Design the output half of a planet carrier for a light, body-worn drive. Datum: its output face, z 0, z into the gears.

- Output torque: 20 N m peak, either way.
- Main bearing: bore 40, z 1 to 7. Its inner ring is clamped by the output link, which centres on the first millimetre.
- Sun-shaft bearing: outside 11, z 2 to 7; the 5 mm shaft grows to a pinion of under 8 mm above it.
- Link: six M3 screws on a 12 mm radius, at 30 degrees and every 60; three 3 mm dowels on 17 mm, at 0, 120 and 240.
- Planets: on 4 mm pins, 12 mm radius, at 0, 120 and 240; tip radius 9.35, z 8.1 to 15.1.
- Ring gear: from z 8.2, 40.7 inside its teeth.
- A lid at z 15.4 holds the pins' other ends, and must be tied to this part.
- Greased and enclosed; 6,000 a year.

Both bearings must run true to each other, so I turn their seats in one chucking, from 7075-T6 bar: light, and strong enough for the pins. The main seat is 40.01 mm and the small one 10.99, both light presses. A flange 42.4 mm across backs the main bearing and ends at z 7.8, 0.4 mm below the ring gear.

Half of each planet's load goes to the lid, and posts between the planets bring it back. Three posts of 7 mm on a 16 mm radius clear the planets by 1.6 mm and the ring's teeth by 0.85. They carry 10 N m, or 208 N each; over 7.6 mm that bends them to 48 MPa. Each has an M2.5 thread for the lid.

Pin holes are 3.98 mm and dowel holes 2.98, so both hold by press. The dowels take the output torque, 20/(3 × 0.017) = 392 N each, and leave the six screws only to clamp. Posts and holes are made in one set-up, which keeps the planets evenly spaced.

The part in CadQuery (millimetres):

```python
"""Planet carrier. The output: a hub in the main bearing, with three posts for the lid between the planets.

The output face lies at z 4 here, so each z is 4 more than in the brief.
"""

import math
import cadquery as cq

MODULE = 0.5
SUN_TEETH = 12
PLANET_TEETH = 36
ORBIT = MODULE * (SUN_TEETH + PLANET_TEETH) / 2
PLANET_ANGLES, POST_ANGLES, POST_CIRCLE, POST_D, POST_THREAD = (0, 120, 240), (60, 180, 300), 16, 7, (2.5, 0.45, 6.5, 7.5)
OUTPUT_FACE, OUTPUT_CIRCLE, OUTPUT_ANGLES = 4, 12, range(30, 360, 60)
DOWEL_CIRCLE = 17
DOWEL_FITS = (2.98, 3.1)
MAIN_BEARING = (40, 50, 6)
SUN_BEARING = (5, 11, 5)
BEARING_PRESS = 0.01
MAIN_Z = 5
SUN_Z = 6
CARRIER_TOP = 11.8
LID_Z = 19.4
PIN_FITS = (3.98, 4.02)


def sin(degrees):
    return math.sin(math.radians(degrees))


def cos(degrees):
    return math.cos(math.radians(degrees))


def polar(radius, degrees):
    return radius * cos(degrees), radius * sin(degrees)


def round_piece(corners):
    """A round piece about z: corners are (radius, z)."""
    return cq.Workplane("XZ").polyline(corners).close().revolve(360, (0, 0), (0, 1))


def tapped(diameter, pitch, thread, depth):
    """A blind thread at its major diameter, with the tap drill's hole under it."""
    r, core = diameter / 2, (diameter - pitch) / 2
    corners = [(0, 0.3), (r, 0.3), (r, -thread), (core, -thread), (core, -depth), (0, -depth - 0.6 * core)]
    return round_piece(corners)


def carrier_profile():
    r, shoulder, bore = (MAIN_BEARING[0] + BEARING_PRESS) / 2, MAIN_Z + MAIN_BEARING[2], (SUN_BEARING[1] - BEARING_PRESS) / 2
    outside = [(r - 0.3, OUTPUT_FACE), (r, OUTPUT_FACE + 0.3), (r, shoulder), (r + 1.2, shoulder), (r + 1.2, CARRIER_TOP)]
    inside = [(bore + 0.3, OUTPUT_FACE), (bore, OUTPUT_FACE + 0.3), (bore, SUN_Z + SUN_BEARING[2]), (round(bore, 1) - 1, SUN_Z + SUN_BEARING[2]), (round(bore, 1) - 1, CARRIER_TOP)]
    return outside, inside


outside, inside = carrier_profile()
top = cq.Workplane("XY", origin=(0, 0, CARRIER_TOP))

part = (
    round_piece([*outside, *inside[::-1]])
    .copyWorkplane(top)
    .pushPoints([polar(POST_CIRCLE, a) for a in POST_ANGLES])
    .circle(POST_D / 2)
    .extrude(LID_Z - CARRIER_TOP)
)

thread = tapped(*POST_THREAD)
for a in POST_ANGLES:
    part = part.cut(thread.translate((*polar(POST_CIRCLE, a), LID_Z)))

result = (
    part.copyWorkplane(top)
    .pushPoints([polar(ORBIT, a) for a in PLANET_ANGLES])
    .hole(PIN_FITS[0])
    .copyWorkplane(top)
    .pushPoints([polar(DOWEL_CIRCLE, a) for a in PLANET_ANGLES])
    .hole(DOWEL_FITS[0])
    .copyWorkplane(top)
    .pushPoints([polar(OUTPUT_CIRCLE, a) for a in OUTPUT_ANGLES])
    .hole(3)
)
```
